The hole in the middle of a chuck's cover has to be shut against chips and coolant, and opened with a hexagon key when the fitter sets the drawbar. The cover is 8 mm thick, with an M28 x 1 thread and a counterbore 35 mm across and 2 mm deep in front; a moving plunger comes to within 9 mm of the front face, and nothing may stand out of that face. The closure carries no working load. 600 a year.

With no load to carry, the plug can be a free-cutting steel, 11SMnPb30, turned from bar and blackened.

It is 7.5 mm long, so it ends 0.5 mm inside the cover's back and stays 1.5 mm clear of the plunger. The head is 34.7 mm across and 2 mm thick; it sits on the floor of the counterbore, flush with the face. A relief 1.5 mm wide behind the head lets the thread be cut and the head seat fully.

The socket takes an 8 mm key and is 4.5 mm deep. Its pilot hole goes to 6 mm, to give the broach's chips somewhere to go, and still leaves a 1.5 mm floor, so the plug stays closed. The hole must be bottomed flat, with an end mill or a flat-bottomed drill: an ordinary 118 degree drill has a point 2.5 mm long here, and at 6 mm full depth it would come out through the back.

The part in CadQuery (millimetres):

```python
"""Centre plug."""

import math

import cadquery as cq

EDGE = 0.5  # broken edges of head and thread
COVER_GAP = 0.3
PLUG_D = 35
PLUG_M, PLUG_L, PLUG_HEAD_H, PLUG_RELIEF_D, PLUG_RELIEF_W = 28, 7.5, 2, 26.4, 1.5
PLUG_AF, PLUG_SOCKET_H, PLUG_PILOT, PLUG_PILOT_H = 8.1, 4.5, 8.25, 6  # for a key of 8

head, thread, relief, neck = (PLUG_D - COVER_GAP) / 2, PLUG_M / 2, PLUG_RELIEF_D / 2, -PLUG_HEAD_H - PLUG_RELIEF_W
plug = (
    cq.Workplane("XZ")
    .polyline([(0, 0), (0, -PLUG_L), (thread - EDGE, -PLUG_L), (thread, EDGE - PLUG_L), (thread, neck), (relief, neck),
               (relief, -PLUG_HEAD_H), (head, -PLUG_HEAD_H), (head, -EDGE), (head - EDGE, 0)])
    .close()
    .revolve(360, (0, 0, 0), (0, 1, 0))
)
socket = cq.Workplane("XY").polygon(6, PLUG_AF / math.cos(math.pi / 6)).extrude(-PLUG_SOCKET_H)
pilot = cq.Workplane("XY").circle(PLUG_PILOT / 2).extrude(-PLUG_PILOT_H)

result = plug.cut(socket).cut(pilot)
```
